- Holds the inner end of a drone's carbon arm tube and hinges it to the frame.
- Datum: tube axis, at the frame's stop face. x points to the pivot, z along the arm.
- Tube: 50 mm outside, 2 mm wall, starting at z 4, with an insulating glass ply at its ends.
- Pivot: 10 mm bolt across the arm at x 38, z 0. The fork leaves 62 mm between its rubbing plates.
- Lock: a rod parallel to z at x −42, up to 7 mm across, swings in sideways. Its cam presses toward the stop with 1.9 kN, through a hard plate with two 3.05 mm pegs at x −37, 17 mm apart. The stop lies behind it, from x −22 to −53.
- Folded by 128°, the arm meets a stop at x 54, up to z 22.
- Cables and a hose need a 40 mm grommet hole on the tube's axis.
- Load: 410 N lift at z 731, parallel to the pivot bolt.
- 120,000 a year; chemicals, rain.

The piece joins a round socket to a pivot beside it, with stops on both sides. At 120,000 a year that is a die casting, in A380, with the pivot hole cored.

The tube is bonded 76 mm deep in a bored socket with 0.1 mm of glue all round. Two rivets back up the glue. The wall there is about 3.8 mm, so with the tube they grip just under 6 mm.

The lift makes 300 N m at the pivot. The lug fills the fork's height, which spreads the bolt's two reactions as far apart as possible. Two gussets, 30° either side of the pivot's direction, carry them into the socket.

The lock's ear is 7 mm thick and lies between cam and stop, so the 1.9 kN squeezes it and does not bend it. Its slot is open at the end for the rod. A thin heel meets the folded stop. Only the socket, lug faces, pivot and small holes are machined.

In sharp corners the casting can crack under load. So fillets of 1.5 mm lead both gussets, the heel, the ear's face and the lug's underside into the socket. Gussets and heel run on as low ribs to the socket's mouth, so that none of them ends in a corner on its wall.

Still sharp in the model are the small corners on the lug's upper side, between lug, web, socket and the feet of the ribs, the one under the heel, where it juts out past the lug, and those at the ear's sides. They need 1.5 mm as well. In the die they are outer edges, and a note on its drawing has them rounded before the first casting.

CAD program (CadQuery, mm):

```python
"""Arm root."""

import math
import cadquery as cq

DRAFT = 1.5
SWEEP, FOLD = 37, 128  # angle of the open arm from the drone's lateral axis; swing to the folded stop
PIVOT_U, PIVOT_V = 51, 84  # pivot from the end of the frame's beam, which lies across the drone: toward the drone's middle, outward
PIVOT_OFFSET, PIVOT_BORE = 38, 10.05  # pivot beside the tube's axis
SEAT_END = 75
FORK_IN = 32
FORK_OUT = 37
FORK_FLOOR = 68
FRICTION_T = 1
LUG_D, ROOT_L, ROOT_FLOOR, EAR_T, EAR_REACH, ROOT_HOLE = 22, 80, 4, 7, 48, 40
LOCK_OFFSET = 42
WEAR_PEG_HOLE = 3.1
WEAR_PEGS = [(5 - LOCK_OFFSET, y) for y in (-8.5, 8.5)]
EAR_SLOT = 8.4
TUBE_D = 50
SOCKET_D = 58
BOND = 0.1
ROOT_RIVET = 55
RIVET_HOLE = 4.1
CORNER_R = 1.5  # fillets where lug, ribs and ear meet the socket
SIDES = (1, -1)


def sin(angle):
    return math.sin(math.radians(angle))


def cos(angle):
    return math.cos(math.radians(angle))


def tan(angle):
    return math.tan(math.radians(angle))


def outline(points):
    """A closed outline through corners (x, y) or (x, y, radius)."""
    corners = [p[:2] for p in points]
    sketch = cq.Sketch().polygon(corners + corners[:1])
    for x, y, radius in (p for p in points if len(p) == 3):
        sketch = sketch.vertices(cq.selectors.NearestToPointSelector((x, y, 0))).fillet(radius).reset()
    return sketch


def arm_root_casting():
    """Z runs along the arm, X toward the pivot."""
    post = SEAT_END - 1 - FORK_FLOOR * tan(1.2) - PIVOT_U
    slant = 90 + SWEEP - FOLD
    heel = PIVOT_OFFSET + (PIVOT_V - FORK_FLOOR) * cos(slant) + post * sin(slant)

    socket_r = (SOCKET_D + 1) / 2
    root = cq.Workplane(obj=cq.Solid.makeCone(socket_r, socket_r - ROOT_L * tan(0.6), ROOT_L))

    # from the lug to the socket, then as a low rib to its mouth
    gusset = (
        cq.Workplane("XY", origin=(PIVOT_OFFSET, 0, 0))
        .rect(PIVOT_OFFSET, 7.2)
        .extrude(ROOT_L + 2, taper=1.2)
        .intersect(
            cq.Workplane("XZ")
            .polyline([(24, 0), (PIVOT_OFFSET + 14, 0), (PIVOT_OFFSET + 13, 7), (32, 46), (31, ROOT_L), (24, ROOT_L)])
            .close()
            .extrude(30, both=True)
        )
    )
    for s in SIDES:
        root = root.union(gusset.rotate((0, 0, 0), (0, 0, 1), s * 30))

    # heel that meets the frame's stop when folded
    root = root.union(
        cq.Workplane("XY", origin=(heel / 2 + 10, 0, 0))
        .rect(heel, 6.5)
        .extrude(ROOT_L + 2, taper=1.2)
        .intersect(
            cq.Workplane("XZ")
            .polyline([(22, 0), (heel + 0.25, 0), (heel - 0.25, 30), (32, 62), (31, ROOT_L), (22, ROOT_L)])
            .close()
            .extrude(10, both=True)
        )
    )

    # gussets and heel along the socket, whose edges alone have their middle here
    root = root.edges(
        cq.selectors.BoxSelector((-100, -100, ROOT_L / 2 - 1), (100, 100, ROOT_L / 2 + 1))
    ).fillet(CORNER_R)

    lug = (
        cq.Workplane("XZ", origin=(PIVOT_OFFSET, 0, 0))
        .circle(LUG_D / 2)
        .extrude(FORK_IN - FRICTION_T, both=True)
    )
    floor = (
        cq.Workplane("XY", origin=(PIVOT_OFFSET / 2, 0, 0))
        .rect(PIVOT_OFFSET, SOCKET_D - 2)
        .extrude(ROOT_FLOOR + 2, taper=DRAFT)
    )
    side = PIVOT_OFFSET - LUG_D / 2
    # fillet along the lug's underside
    underside = (
        cq.Workplane("XZ")
        .placeSketch(outline([(22, 1), (22, 0), (side, 0, CORNER_R), (side + 0.25, -2.2), (PIVOT_OFFSET, -2.2), (PIVOT_OFFSET, 1)]))
        .extrude(27, both=True)
    )
    root = root.union(lug).union(floor).union(underside)

    # ear of the lock, whose face rises to the socket in a fillet
    ear_face = (
        cq.Workplane("XZ")
        .placeSketch(outline([(0, -1), (60, -1), (60, EAR_T), (SOCKET_D / 2 + 0.3, EAR_T, CORNER_R), (SOCKET_D / 2 + 0.3, EAR_T + 2), (0, EAR_T + 2)]))
        .revolve(360, (0, 0, 0), (0, 1, 0))
    )
    ear = (
        cq.Workplane("XY")
        .placeSketch(outline([(-20, -20), (-20, 20), (-EAR_REACH, 12, 3), (-EAR_REACH, -12, 3)]))
        .extrude(EAR_T + 3, taper=3)
        .intersect(ear_face)
    )
    slot = (
        cq.Workplane("YX", origin=(-EAR_REACH - 2, 0, EAR_T))
        .placeSketch(cq.Sketch().rect(EAR_SLOT, 30).vertices().fillet(3))
        .extrude(EAR_T, taper=3)
    )
    depth = ROOT_FLOOR + 0.5
    hole = cq.Workplane(obj=cq.Solid.makeCone(ROOT_HOLE / 2 - depth * tan(4), ROOT_HOLE / 2, depth))
    return root.union(ear).cut(slot).cut(hole)


tube_seat = (
    cq.Workplane("XZ")
    .polyline([
        (0, ROOT_FLOOR),
        (TUBE_D / 2 + BOND, ROOT_FLOOR),
        (TUBE_D / 2 + BOND, ROOT_L - 0.6),
        (TUBE_D / 2 + BOND + 0.6, ROOT_L),
        (0, ROOT_L),
    ])
    .close()
    .revolve(360, (0, 0, 0), (0, 1, 0))
)
pivot = cq.Workplane("XZ", origin=(PIVOT_OFFSET, 0, 0)).circle(PIVOT_BORE / 2).extrude(FORK_OUT, both=True)
rivet = cq.Workplane("XZ", origin=(0, 0, ROOT_RIVET)).circle(RIVET_HOLE / 2).extrude(SOCKET_D / 2 + 1, both=True)
wear_pegs = cq.Workplane("XY").pushPoints(WEAR_PEGS).circle(WEAR_PEG_HOLE / 2).extrude(EAR_T + 1)

result = arm_root_casting().cut(tube_seat).cut(pivot).cut(rivet).cut(wear_pegs)
```
